A brushed motor, Ø35.8 with two M3 holes 25 mm apart round a Ø13 boss, stands upright in the sealed room of a pool cleaner and gives off about 10 W that only the water under the plastic floor can take away. This part carries the motor and spreads that heat. From the shaft's axis and the floor's upper face, the motor's face is at 9.5 mm; a bearing housing of Ø17.5 rises from the floor to 6.7 mm; the floor ends at a wall of radius 52.9 with a 0.9 mm corner, and has pilots for three 2.9 mm screws at radius 47, at 30°, 150° and 270°. A battery's end hangs at 5.9 mm, centred 34 mm off the axis, over a pad that needs 3 mm; outside pressure pushes the floor up with 20 kPa. Motor torque is 0.046 N m, and the yearly need 60,000.

Heat has to leave through a poor conductor, so contact area counts most. A disc of Ø104 covers nearly the whole floor. It lies on thermal paste and backs the floor against the pressure. At 2.5 mm thick it leaves the battery's pad 3.4 mm.

A hat rises from the disc to the motor's face. Its hollow, about Ø33 and 7 mm high, clears the bearing housing and the heads of the two motor screws. Heat runs down its wall, about 2.2 mm thick and some 245 mm² in section: 10 × 0.007 / (100 × 0.000245) = 2.9 K.

Die-cast A380 gives disc, hat and holes in one shot, with no cutting needed for the shape at this volume. The holes taper by 6° a side so that they leave the die, and a small flat on the rim takes the gate.

The model, in CadQuery:

```python
"""Cradle. Its origin is on the shaft's axis, 142.5 below the floor's upper face, and +z points up to the motor."""

import cadquery as cq

CLEAR = 3.2
MOTOR_Z = 152
MOTOR_PITCH = 25
MOTOR_BOSS = 13, 4.5
CRADLE_R, CRADLE_T, CRADLE_SCREW_R, CRADLE_HOLLOW, FLOOR_Z = 52, 2.5, 47, 16.4, 142.5
CRADLE_Z, PAD_Z = MOTOR_Z - CRADLE_T, FLOOR_Z + CRADLE_T


def level(z):
    return cq.Workplane("XY").workplane(offset=z)


def turned(profile):
    """A profile of (radius, z) revolved about an upright axis."""
    return cq.Workplane("XZ").polyline(profile).close().revolve(360, (0, 0, 0), (0, 1, 0))


# Carries the motor (RS-540 face: two M3 holes 25 apart, boss 13). Its disc lies on the plastic floor in thermal paste,
# gives it the motor's heat for the water to take, and backs it against the water's pressure
hat = CRADLE_HOLLOW + CRADLE_T
cradle = (
    turned([(0, FLOOR_Z), (CRADLE_R, FLOOR_Z), (CRADLE_R - 0.2, PAD_Z), (hat, PAD_Z), (hat - 0.3, MOTOR_Z), (0, MOTOR_Z)])
    .edges("%CIRCLE").filter(lambda e: abs(e.radius() - (CRADLE_R - 0.2)) < 1e-4).fillet(0.5)
    .edges("%CIRCLE").filter(lambda e: abs(e.radius() - hat) < 1e-4).fillet(1)
    .faces(">Z").edges().fillet(0.6)
)
hollow = (
    turned([(0, FLOOR_Z), (CRADLE_HOLLOW + 0.5, FLOOR_Z), (CRADLE_HOLLOW, CRADLE_Z), (0, CRADLE_Z)])
    .faces(">Z").edges().fillet(0.9)
)
motor_boss = level(CRADLE_Z).circle((MOTOR_BOSS[0] + 0.5) / 2).extrude(CRADLE_T, taper=-6)
motor_screws = level(CRADLE_Z).rarray(MOTOR_PITCH, 1, 2, 1).circle((CLEAR + 0.1) / 2).extrude(CRADLE_T, taper=-6)
cradle_screws = (
    level(FLOOR_Z).polarArray(CRADLE_SCREW_R, 30, 360, 3).circle((CLEAR + 0.3) / 2).extrude(CRADLE_T, taper=-6)
)
# A flat for the gate
gate = level(FLOOR_Z).center(CRADLE_R, 0).rect(2, 30).extrude(CRADLE_T, taper=-2.5)

result = cradle.cut(hollow).cut(motor_boss).cut(motor_screws).cut(cradle_screws).cut(gate)
```
